This piece is the piston of an electric cylinder: it joins the ball nut to the hollow rod and slides in the barrel.

Datum: upper face of the ball nut's flange, on the axis; up is toward the rod.

- Ball nut: body 36 mm in diameter, reaching 38 mm up. Six M6 screws on a 47 mm circle, at 0°, ±45°, 180° and ±135°, reach 10 mm in.
- Rod: M36 x 1.5, 23 mm long with its relief, foot at 39 mm, tightened to 100 N m.
- Around it: a plastic guide ring, 46 mm long with a 55.9 mm bore, to be pressed on, and above it a ring magnet, 61 x 56 x 5 mm. Both go on from the nut's side and are held by its flange.
- Barrel bore: 63 mm.
- An end-stop ring, 57 x 43 mm, meets the upper face with up to 12 kN. Rod force: 6.4 kN either way.
- 300 a year.

The stresses are low. When the rod pulls, each M6 takes about 1.1 kN, and the M36 thread shears at around 6 MPa. So 6061 serves, and it keeps the moving mass down. It is turned, with the nut's pilot and the ring seat in one chucking, because those two set how true the nut runs in the barrel.

The pilot bore is Ø36.05 and 39 mm deep, which clears the nut's end by 1 mm. The rod's thread follows for 23 mm and gives the length of 62 mm.

Outside, a Ø56 seat 51 mm long takes guide ring and magnet. Above it a Ø61 shoulder stops them and offers the end stop a full face, with 1 mm to the barrel all round. The M6 threads are 12 mm deep. They leave only 1.5 mm of wall to the seat, so the hole circle must be drilled true to it.

CAD program (build123d, mm):

```python
"""Nut carrier. The piston: ball nut below, rod above (M36 x 1.5), guide ring and magnet outside."""

import math
from build123d import *

PITCH = {3: 0.5, 4: 0.7, 5: 0.8, 6: 1, 8: 1.25, 10: 1.5}
CORE = {3: 2.5, 4: 3.3, 5: 4.2, 6: 5, 8: 6.8, 10: 8.5}
POINT = 0.3  # a drill's point, by its diameter
LEAD_IN = 0.5
NUT_PLAY = 0.05
NUT_D = 36
NUT_PCD = 47
NUT_HOLES = [(NUT_PCD / 2 * math.cos(math.radians(a)), NUT_PCD / 2 * math.sin(math.radians(a))) for a in (-45, 0, 45, 135, 180, 225)]
CARRIER_L = 62
CARRIER_D = 61
CARRIER_SEAT = 56
CARRIER_TAP = 12
GUIDE_L = 46
MAGNET_L = 5
ROD_THREAD = 36
ROD_THREAD_L = 23


def half_section(*points):
    """A profile of (radius, z) to be turned about Z."""
    with BuildSketch(Plane.XZ) as section:
        with BuildLine():
            Polyline(*points, close=True)
        make_face()
    return section.sketch


def drill(at, along, d, depth, point=False, mouth=0.0):
    """A hole from a point on a face; point: it ends in the drill's cone; mouth: its lead-in."""
    r = d / 2
    rim = [(r + mouth, 0), (r, mouth)] if mouth else [(r, 0)]
    with BuildPart(mode=Mode.PRIVATE) as room:
        revolve(half_section((0, 0), *rim, (r, depth), (0, depth + POINT * d * point)), Axis.Z)
    add(room.part.moved(Plane(at, z_dir=along).location), mode=Mode.SUBTRACT)


def tap(at, along, d, depth):
    """A blind tapped hole, drilled three pitches deeper than its thread."""
    drill(at, along, CORE[d], depth + 3 * PITCH[d], point=True)
    drill(at, along, d, depth)


UP = (0, 0, 1)

seat, r, b, t = CARRIER_SEAT / 2, CARRIER_D / 2, (NUT_D + NUT_PLAY) / 2, ROD_THREAD / 2
step, thread = GUIDE_L + MAGNET_L, CARRIER_L - ROD_THREAD_L
with BuildPart() as carrier:
    revolve(half_section((b + LEAD_IN, 0), (seat - LEAD_IN, 0), (seat, LEAD_IN), (seat, step), (r, step), (r, CARRIER_L - LEAD_IN),
                         (r - LEAD_IN, CARRIER_L), (t + LEAD_IN, CARRIER_L), (t, CARRIER_L - LEAD_IN), (t, thread), (b, thread), (b, LEAD_IN)), Axis.Z)
    for x, y in NUT_HOLES:
        tap((x, y, 0), UP, 6, CARRIER_TAP)

result = carrier.part
```
